- Wheel rim for a small robot car, between a gearmotor's shaft and a rubber tyre. Datum: the gearbox's outer face, on the shaft's axis; mm.
- Shaft: 5.4 in diameter with two flats 3.7 apart, ending at 9. A boss round it, 9 in diameter, stands 0.8 high.
- Screw heads stand up to 4.65 high, within a radius of 25.1.
- The wheel's middle plane is at 18.2.
- Tyre: beads moulded to a 52.4 bore, 21.5 over both; the openings in its sidewalls are 58.
- Load: 14 N across the shaft, 0.08 N·m when stalled.
- A learner fits and removes it without tools.
- 10,000 a year, indoors.

At 10,000 a year a mould pays for the spokes, hub and tyre bed in one piece. ABS is tough enough to be pressed on and off.

The tyre sits on a 53.6 mm bed between two lips of 57.5 mm. The bed stretches the beads by 1.2 mm, which holds them. It is an undercut, so two slides form it. The rim is 24.5 mm wide, and its inner edge clears the screw heads by 1.3 mm.

The hub's socket is 0.1 mm loose on the shaft. Four crush ribs, 5 mm long, are 0.1 mm tight across it, so the grip depends less on the mould's accuracy than a plain press fit would. The socket is 7.8 mm deep and stops on the shaft's end, which leaves 0.4 mm between hub and boss. The cored hole behind the socket is 3.4 mm wide, and the ribs on the flats stand 3.6 mm apart, so the mould's core clears each by 0.1 mm as it draws. With a hole as wide as the shaft's flats, 3.7 mm, the core would scrape 0.05 mm off each, which is all their squeeze.

Five spokes, each with a thin rib behind it, join the dished hub to the barrel. Hub, skirt and ribs have 1° of draft.

The model, in build123d:

```python
"""Rim. z = 0 is the wheel's middle plane, 18.2 outside the brief's datum, and +z points away from the gearbox."""

import math
from build123d import *

TRACK = 106
RIM_W, LIP_D, LIP_T, RIM_BORE = 24.5, 57.5, 1.5, 50.6
BEAD_SEAT_D = 53.6
RIM_WALL, RIM_DRAFT, RIM_EDGE_R = 1.8, 1, 0.45
SPOKES, SPOKE_TIP_W, SPOKE_ROOT_W, SPOKE_BLEND, SPOKE_SINK = 5, 6.5, 10, 5, 3.5
WINDOW_D = 48
DISH_D, DISH_FLOOR_D, DISH_DEEP, DISH_BLEND = 21, 17, 4, 0.8
CAP_D, CAP_H = 10.5, 1.5
LUG_HOLES, LUG_HOLE_D, LUG_CIRCLE, LUG_ANGLE = 4, 1.8, 13.8, 24
HUB_D, SKIRT_D, SKIRT_T, SKIRT_H = 10, 18, 1.2, 5
HUB_CORE_D, HUB_CORE_W, HUB_GAP, RIB_T, RIB_H = 4.2, 3.4, 1.2, 1.2, 4
HUB_PLAY, HUB_PRESS, CRUSH_R, CRUSH_L, HUB_LEAD_IN = 0.1, 0.1, 0.4, 5, 0.4  # the socket is loose, and its ribs take 60 N to press on
BOX_T = 18.8
SHAFT_D, SHAFT_FLATS, SHAFT_OUT = 5.4, 3.7, 9
MOTOR_Y = 16  # each gearbox's inner side from the centre line
GRID = 2.54
UP = (Align.CENTER, Align.CENTER, Align.MIN)
DOWN = (Align.CENTER, Align.CENTER, Align.MAX)


def row(count, pitch):
    """Evenly spaced places about 0."""
    return [(k - (count - 1) / 2) * pitch for k in range(count)]


def grid(columns, rows, pitch_x=GRID, pitch_y=GRID):
    return [(x, y) for y in row(rows, pitch_y) for x in row(columns, pitch_x)]


def corners_at(sketch, x):
    return sketch.vertices().filter_by(lambda v: abs(v.X - x) < 0.01)


def shaft_section(play=0):
    """The TT gearmotor's shaft: 5.4 across, with two flats 3.7 apart."""
    with BuildSketch(mode=Mode.PRIVATE) as section:
        Circle((SHAFT_D + play) / 2)
        Rectangle(SHAFT_FLATS + play, 2 * SHAFT_D, mode=Mode.INTERSECT)
    return section.sketch


def spoke_back():
    """(r, z) along the back of the dish and the spokes, from the hub out to the barrel."""
    face = RIM_W / 2 - RIM_WALL
    return [(HUB_D / 2, face - DISH_DEEP), (DISH_FLOOR_D / 2 + 1.1, face - DISH_DEEP), (DISH_D / 2 + 1.1, face),
            (DISH_D / 2 + 2, face), (RIM_BORE / 2 - 0.4, face - SPOKE_SINK)]


half, lip, seat, bore = RIM_W / 2, LIP_D / 2, BEAD_SEAT_D / 2, RIM_BORE / 2
floor, waist = half - DISH_DEEP, spoke_back()[-1][0]
hub_end = MOTOR_Y + BOX_T + HUB_GAP - TRACK / 2
socket = SHAFT_OUT - HUB_GAP
lean = math.tan(math.radians(RIM_DRAFT))
with BuildPart() as rim:
    with BuildSketch(Plane.XZ) as section:
        Polygon((0, hub_end), (HUB_D / 2 - lean * (floor - hub_end), hub_end), *spoke_back(), (bore, -half), (lip, -half), (lip, LIP_T - half),
                (seat, LIP_T - half), (seat, half - LIP_T), (lip, half - LIP_T), (lip, half), (bore, half),
                (waist, half - SPOKE_SINK), (DISH_D / 2 + 2, half), (DISH_D / 2, half), (DISH_FLOOR_D / 2, floor), (CAP_D / 2 + 0.2, floor),
                (CAP_D / 2, floor + CAP_H), (0, floor + CAP_H), align=None)
        fillet(corners_at(section, DISH_FLOOR_D / 2), DISH_BLEND)
        fillet(corners_at(section, DISH_D / 2) + corners_at(section, HUB_D / 2) + corners_at(section, spoke_back()[2][0]), 2 * RIM_EDGE_R)
        fillet(section.vertices().filter_by(lambda v: v.X > DISH_D and v.Y > half - 0.01)
               + corners_at(section, seat) + corners_at(section, CAP_D / 2) + corners_at(section, CAP_D / 2 + 0.2), RIM_EDGE_R)
    revolve(axis=Axis.Z)
    with BuildSketch(Plane.XY.offset(floor - 1)) as windows:
        Circle(WINDOW_D / 2)
        with PolarLocations(0, SPOKES):
            Polygon((0, -SPOKE_ROOT_W * 0.65), (WINDOW_D / 2, -SPOKE_TIP_W / 2), (WINDOW_D / 2, SPOKE_TIP_W / 2), (0, SPOKE_ROOT_W * 0.65), align=None, mode=Mode.SUBTRACT)
        fillet(windows.vertices().filter_by(lambda v: math.hypot(v.X, v.Y) < DISH_D), SPOKE_BLEND)
        Circle(DISH_D / 2 + 2.3, mode=Mode.SUBTRACT)
    extrude(amount=DISH_DEEP + 1, mode=Mode.SUBTRACT)
    with Locations((0, 0, floor)):
        with PolarLocations(LUG_CIRCLE / 2, LUG_HOLES, start_angle=LUG_ANGLE):
            Cylinder(LUG_HOLE_D / 2, RIM_WALL / 2, align=DOWN, mode=Mode.SUBTRACT)
    with BuildSketch(Plane.XZ):  # the skirt behind the dish
        outside, inside, root = SKIRT_D / 2, SKIRT_D / 2 - SKIRT_T, floor - RIM_WALL
        Polygon((inside, root), (inside + lean * SKIRT_H, root - SKIRT_H), (outside - lean * SKIRT_H, root - SKIRT_H), (outside, root), align=None)
    revolve(axis=Axis.Z)
    # a rib behind each spoke
    with BuildSketch(Plane.XZ, mode=Mode.PRIVATE) as rib:
        Polygon((HUB_D / 2 - 1, floor - RIB_H), (DISH_D / 2, floor - RIB_H / 2 - 0.5), (bore, half - RIM_WALL - SPOKE_SINK - 1), (bore, half - SPOKE_SINK - 1),
                (DISH_D / 2 + 0.8, half - 1), (DISH_FLOOR_D / 2 + 0.8, floor - 1.2), (HUB_D / 2 - 1, floor - 1.2), align=None)
    with BuildSketch(Plane.YZ, mode=Mode.PRIVATE) as draft:
        Polygon((-RIB_T / 2, half), (lean * half - RIB_T / 2, 0), (RIB_T / 2 - lean * half, 0), (RIB_T / 2, half), align=None)
    rib = extrude(rib.sketch, amount=RIB_T, both=True, mode=Mode.PRIVATE) & extrude(draft.sketch, amount=lip, both=True, mode=Mode.PRIVATE)
    with PolarLocations(0, SPOKES):
        add(rib)
    # the socket for the shaft, with a lead-in, a shoulder to stop on and a cored hole behind it, whose core draws out between the crush ribs
    with BuildSketch(Plane.XY.offset(hub_end)):
        add(shaft_section(HUB_PLAY))
    extrude(amount=socket, mode=Mode.SUBTRACT)
    chamfer(rim.faces().sort_by(Axis.Z)[0].inner_wires().edges(), HUB_LEAD_IN)
    with BuildSketch(Plane.XY.offset(hub_end + socket)):
        SlotOverall(HUB_CORE_D, HUB_CORE_W, rotation=90)
    extrude(amount=floor - 0.5 - hub_end - socket, taper=RIM_DRAFT / 2, mode=Mode.SUBTRACT)
    # crush ribs with tapered noses, one on each flat and one on each round side
    sunk = 2 * CRUSH_R - HUB_PRESS
    with Locations((0, 0, hub_end + socket - CRUSH_L)), Locations(*grid(2, 1, SHAFT_FLATS + sunk), *grid(1, 2, pitch_y=SHAFT_D + sunk)):
        Cylinder(CRUSH_R, CRUSH_L, align=UP)
        Cone(CRUSH_R / 2, CRUSH_R, 2 * HUB_LEAD_IN, align=DOWN)

result = rim.part
```
